This link carries a robot's upper arm from the shoulder's bending joint to the next roll joint. Datum: z runs along the arm from the bending axis, y along that axis.

- Bending drive: output face at y 35, 66 mm across; 36 mm pilot bore, twelve M4 on a 54 mm circle, a 4 mm dowel.
- Its barrel, radius 49.5, fills y -38 to 38; the limb behind it swings 85 degrees one way and 120 the other.
- Roll drive, along z: flange seat at z 107, 80 mm across; barrel 66 mm, reaching back to z 79.5, and behind it brake and board, at most 56 mm across, to z 59; six M3 on a 73 mm circle, a 3 mm dowel.
- A three-strand harness with a 7 mm connector goes from the first drive's centre to the second's rear.
- Covers, 53 mm from the arm's axis inside, need M3 points at x ±39 (y 13, z 78; y 0, z 103) and x 15 (y 51, z 42; y 45, z 91).

Peak moment 107 N m in any direction. 400 a year.

The first drive's output is on one side only, and the limb behind it needs a wide swing. So the link is an L: a side plate on the output, then a cradle and ring for the roll drive. The other side stays open.

I mill it from 7075, in three set-ups. The side plate is 12 mm thick and 54 wide, and stands 1 mm clear of the barrel. A 66 mm boss reaches in to the output face, with a 2 mm spigot for the pilot.

The harness lies in a groove 8 mm wide and 5 deep in the plate's outer face, so only the 7 mm connector stands out under the cover, by 2 mm. It turns inward through a 12 mm window, the weakest section: (54 - 12) x 12² / 6 = 1,008 mm³. The peak 107 N m across the plate gives 106 MPa, well under what 7075 bears. It doesn't make the arm stiff: even without groove and window, the 38 mm of plate between boss and cradle bend by 107,000 x 38 / (71,000 x 7,776) = 0.0074 rad at that peak, over 7 mm at a metre's reach.

The ring has a 66 mm bore and is 8 mm thick on the open side. Flats on ring and cradle give the covers' screws a square seat.

CAD program (CadQuery, mm):

```python
"""Shoulder fork link. A side plate on the bending joint's output, and a cradle and ring for the next roll module"""

import math
import cadquery as cq

BOTH = (-1, 1)
CLEAR = {2.5: 2.9, 3: 3.4, 4: 4.5, 5: 5.5, 6: 6.6, 8: 9, 10: 11}
CAP_HEAD = {2.5: 4.5, 3: 5.5, 4: 7, 5: 8.5, 6: 10, 8: 13, 10: 16}
PILOT_PLAY = 0.04
PIN_PLAY = 0.03
PIN_ROOM = 1.5


class Drive:
    def __init__(self, d, length, circle, screw, out_d, out_circle, out_screw, pilot, flange, barrel, stator, brake, case_pin, out_pin, out_count=6):
        self.d = d  # reducer and housing flange
        self.length = length  # reducer
        self.circle = circle  # screws through reducer and flange
        self.screw = screw
        self.out_d = out_d
        self.out_circle = out_circle
        self.out_screw = out_screw
        self.pilot = pilot
        self.flange = flange
        self.barrel = barrel  # housing behind the flange
        self.stator = stator  # outside, bore, length
        self.brake = brake  # outside, length, screw circle
        self.case_pin = case_pin  # the dowel through reducer, housing and link
        self.out_pin = out_pin  # the dowel in the output flange
        self.out_count = out_count

    @property
    def seat(self):
        return self.length + self.flange

    @property
    def stator_end(self):
        return self.length + 6 + self.stator[2]

    @property
    def back(self):
        return self.stator_end + 7.5

    @property
    def brake_end(self):
        return self.back + self.brake[1]


D17 = Drive(80, 23, 73, (3, 25), 58, 46, 4, 30, 4, 66, (60, 34, 18), (56, 10, 47), (3, 12), (4, 10))
D20 = Drive(90, 27, 83, (3, 25), 66, 54, 4, 36, 4, 76, (68, 40, 21), (62, 11, 53), (3, 12), (4, 10), 12)
PIN_ANGLE, PIN_PROUD = -15, 0.4  # the output's dowel stands proud by that share of its length
BOARD_T = 1.6
BOARD_GAP = 4.5
RING_T = 8
FOOT_T = 7
SPIGOT = 2
STRAND_HEIGHT = 1.6
GROOVE, GROOVE_WINDOW = (8, 5), 12  # the harness and its plug lie in the outer face of each fork link


class Knuckle:
    """A bending joint with the stem that leads to it from one roll joint and the fork that leads on to the next."""

    def __init__(self, drive, after, fork, half, face, plate, cradle, cheek_screw):
        self.drive = drive
        self.after = after
        self.fork = fork  # bending axis to the next roll output
        self.half = half
        self.face = face  # y of the output face
        self.plate = plate  # the fork link's side plate: outer y, half width, z of its step, y beyond the step
        self.cradle = cradle  # where the fork link's cradle begins
        self.cheek_screw = cheek_screw


SHOULDER = Knuckle(D20, D17, 134, 38, 35, (51, 27, 84, 45), 71, (15, 42))
CAP_SCREW_AT = (13, 78)  # y and z, in the flats of the shoulder's cradle
JOINT_GAP = 1


def polar(r, angle):
    return r * math.cos(math.radians(angle)), r * math.sin(math.radians(angle))


def circle_of(d, count, start=0):
    return [polar(d / 2, start + 360 * k / count) for k in range(count)]


def side_plane(y):
    """For sketches in x and z; they extrude toward -y."""
    return cq.Workplane("XZ", origin=(0, y, 0))


def level(z):
    return cq.Workplane("XY", origin=(0, 0, z))


def window(y, z0, z1, half, depth, corner=3.5):
    return (
        side_plane(y)
        .center(0, (z0 + z1) / 2)
        .rect(2 * half, z1 - z0)
        .extrude(depth)
        .edges("|Y")
        .fillet(corner)
    )


def strand_z(m):
    return -m.brake_end - BOARD_GAP - BOARD_T - STRAND_HEIGHT


def groove_end(k):
    """Where the harness turns in through the fork link."""
    return min(k.fork + strand_z(k.after), k.cradle - 3)


def cradle_section(m, half, y):
    """From the ring's flats back to a side plate at y."""
    side = [(m.d / 2 - 1, m.d / 10), (m.d / 2 - 1, 0.225 * m.d), (half, y)]
    return [*side, *((-x, y) for x, y in reversed(side))]


k = SHOULDER

m, after, (back, half, step, step_y) = k.drive, k.after, k.plate
top, inner = k.fork - after.seat, k.half + JOINT_GAP
module = cq.Workplane(cq.Plane(origin=(0, k.face, 0), xDir=(1, 0, 0), normal=(0, 1, 0)))

# side plate
plate_r = m.out_d / 2 + 1.5
neck = math.sqrt(plate_r**2 - half**2)
link = (
    side_plane(back)
    .moveTo(half, neck)
    .lineTo(half, k.cradle)
    .lineTo(50, k.cradle)
    .lineTo(50, step)
    .lineTo(-50, step)
    .lineTo(-50, k.cradle)
    .lineTo(-half, k.cradle)
    .lineTo(-half, neck)
    .threePointArc((0, -plate_r), (half, neck))
    .close()
    .extrude(back - inner)
    .edges("|Y")
    .edges(cq.selectors.BoxSelector((-half - 1, inner, neck - 1), (half + 1, back, neck + 1)))
    .fillet(12)
    .edges("|Y")
    .edges(cq.selectors.BoxSelector((-half - 1, inner, k.cradle - 1), (half + 1, back, k.cradle + 1)))
    .fillet(6.5)
)
link = link.cut(
    level(k.cradle - 7)
    .rect(200, 200)
    .polyline(cradle_section(after, half, back))
    .close()
    .extrude(top)
)

# cradle and ring
link = link.union(
    level(k.cradle).polyline(cradle_section(after, half, back)).close().extrude(step - k.cradle)
)
link = link.union(
    level(step).polyline(cradle_section(after, half, step_y)).close().extrude(top - step)
)
ring = (
    level(step)
    .circle(after.d / 2)
    .extrude(top - step)
    .intersect(level(step).rect(after.d - 2, after.d - 2).extrude(top - step))
    .union(
        level(step)
        .polyline([
            polar(after.d / 2, 228),
            (-0.21 * after.d, 1 - after.d / 2),
            (0.21 * after.d, 1 - after.d / 2),
            polar(after.d / 2, 312),
        ])
        .close()
        .extrude(top - step)
    )
)
link = link.union(ring)
link = link.cut(
    cq.Workplane("XY", origin=(-50, -50, k.cradle))
    .box(100, 50 + after.d / 10, top - RING_T - k.cradle, centered=False)
)

# seat and spigot on the bending joint's output
link = link.union(module.circle(m.out_d / 2).extrude(inner - k.face))
link = link.union(module.circle((m.pilot - PILOT_PLAY) / 2).extrude(-SPIGOT))

# the next module's barrel, screws and dowel
link = link.cut(level(top).circle(after.barrel / 2).extrude(k.cradle - top))
link = link.cut(
    level(top)
    .pushPoints(circle_of(after.circle, 6, 30))
    .circle(after.screw[0] / 2)
    .extrude(-(RING_T + 2))
)
link = link.cut(
    level(top)
    .pushPoints([polar(after.circle / 2, PIN_ANGLE)])
    .circle((after.case_pin[0] + PIN_PLAY) / 2)
    .extrude(-(RING_T + 2))
)

# cable way, screws and dowel of the output
link = link.cut(module.workplane(offset=-SPIGOT).circle((m.pilot - 8) / 2).extrude(20))
link = link.cut(
    module.pushPoints(circle_of(m.out_circle, m.out_count))
    .circle(CLEAR[m.out_screw] / 2)
    .extrude(FOOT_T)
)
link = link.cut(
    module.workplane(offset=FOOT_T)
    .pushPoints(circle_of(m.out_circle, m.out_count))
    .circle((CAP_HEAD[m.out_screw] + 0.7) / 2)
    .extrude(12)
)
link = link.cut(
    module.pushPoints([polar(m.out_circle / 2, PIN_ANGLE)])
    .circle((m.out_pin[0] + PIN_PLAY) / 2)
    .extrude(PIN_PROUD * m.out_pin[1] + PIN_ROOM)
)

# harness groove and its window
link = link.cut(window(back, 0, groove_end(k), GROOVE[0] / 2, GROOVE[1]))
link = link.cut(
    window(back, groove_end(k) - 11, groove_end(k) + 2.5, GROOVE_WINDOW / 2, back - inner + 0.5)
)

# cover screws, into the flats of ring and cradle and into the side plate
for s in BOTH:
    link = link.cut(
        cq.Workplane("YZ", origin=(s * (after.d / 2 - 1), 0, 0))
        .pushPoints([CAP_SCREW_AT, (0, top - RING_T / 2)])
        .circle(3 / 2)
        .extrude(-8 * s)
    )
x, z = k.cheek_screw
for y, at in [(back, (x, z)), (step_y, (x, top - 2 * RING_T))]:
    link = link.cut(side_plane(y).pushPoints([at]).circle(3 / 2).extrude(8))

result = link
```
